Behind a sloping facet of a service robot's base sits a stereo depth camera that works in infrared, and it needs a pane that hides it from people without blinding it. The facet's wall is 3 mm thick, with a round-ended opening of 72 x 12 mm cut through it at a slant, so the opening's inner mouth lies 2.1 mm further up the slope and 1.6 mm further along than its outer one. The pane goes against the inner face, centred on the outer mouth, with the camera's front 1.5 mm behind that face; there are two such openings, mirror images, in each of 500 robots a year, used indoors.

The pane has to look black and pass infrared, so I take acrylic dyed for that. It only covers a hole, so a flat laser-cut piece is enough, and the laser leaves a clean edge that needs no tool.

With 1.5 mm between wall and camera, a 1 mm sheet leaves half a millimetre for the tape and scatter. I make it 80 x 18 mm with 3 mm corners. Centred on the outer mouth, it overlaps that by 4 mm at the ends and 3 mm above and below. The slanted cut eats into this at the inner face: 0.9 mm remains above and 2.4 at one end. Below there are 5.1 mm, and that band takes most of the adhesive. The outline is symmetrical, so one piece fits both sides.

The model, in CadQuery:

```python
"""Camera window."""

import cadquery as cq

PANE_T = 1  # thickness of the sheet
WINDOW_L = 72


def make_camera_window():
    return (
        cq.Workplane("XY")
        .rect(WINDOW_L + 2 * 4, 18)
        .extrude(PANE_T)
        .edges("|Z")
        .fillet(3)
    )


result = make_camera_window()
```
